Each lift motor sits on a carbon tube, 30 mm outside, held by two halves that squeeze it. The half is yours, 1,200 a year; make upper and lower the same.

Origin on the tube's axis under the motor: x along the tube, z up. Above, the motor's plate lies at z 16.5, with M3 threads at x ±8, y ±20. Four M3 x 30 cap screws come up from below, and must end 4 mm inside that plate. Below, a speed controller 28 mm wide lies against z −16.5. It needs cooling and has two M2.5 screws at y ±11. A 3 mm dowel at the centre pins the upper half to the tube.

The shell around leaves 37 mm to each side and 19 mm above. The rotor pulls up with 92 N and twists with 2.4 N·m about z. Weather can reach it.

The lower half has to draw heat from the controller and the upper one has to hold a motor true, so both are 6061-T6, milled from a block and anodised black. Each is 49 mm wide and 26 mm long, which leaves 4.5 mm from the outer screws to the edge.

The bore has the tube's 15 mm radius. Each half stops 0.5 mm short of the axis, so a 1 mm gap remains and the screws squeeze the tube, not metal on metal.

The cap screws' heads must sit 9.5 mm below the axis: 30 mm further up is z 20.5, which is 4 mm into the plate. So the counterbores are 7 mm deep from the back, and the controller lies flat between them: it ends at y ±14, and they begin at ±17.

Every half has all the holes: four for M3, two M2.5 threads at ±11 and a 3.1 mm dowel hole. All are drilled from the back in one set-up, and one part number serves both places. The rotor's 92 N is only 23 N a screw.

CAD program (OpenSCAD, mm):

```openscad
/* Tube clamp. Half of a motor's clamp. The upper one carries the motor plate, and the lower one the speed controller, which it cools.

Drawn as the upper half, with x across the tube, y up and z along the tube: the brief's y, z and x. */

$fn = 96;
eps = 0.01;

SIDES = [1, -1];
CORE = [30, 27];
DOWEL_HOLE = 3.1;
CLAMP = [49, 16.5, 26];
CLAMP_SPLIT = 0.5;
CLAMP_SCREWS = [16, 40];
CLAMP_SEAT = 9.5;
ESC_SCREWS = 22;

width = CLAMP[0];
high = CLAMP[1];
length = CLAMP[2];

// A hole along y, from the height "bottom" out through the top.
module hole(x, z, r, bottom = 0) {
    translate([x, bottom, z])
        rotate([-90, 0, 0])
            cylinder(h = high - bottom + eps, r = r);
}

module clamp() {
    difference() {
        linear_extrude(length, center = true)
            difference() {
                translate([-width / 2, CLAMP_SPLIT])
                    square([width, high - CLAMP_SPLIT]);
                circle(d = CORE[0]);
            }

        for (i = SIDES, j = SIDES) {
            x = i * CLAMP_SCREWS[1] / 2;
            z = j * CLAMP_SCREWS[0] / 2;
            hole(x, z, 1.7);
            hole(x, z, 3, CLAMP_SEAT);
        }

        for (k = SIDES)
            hole(k * ESC_SCREWS / 2, 0, 1.25);

        hole(0, 0, DOWEL_HOLE / 2);
    }
}

clamp();
```
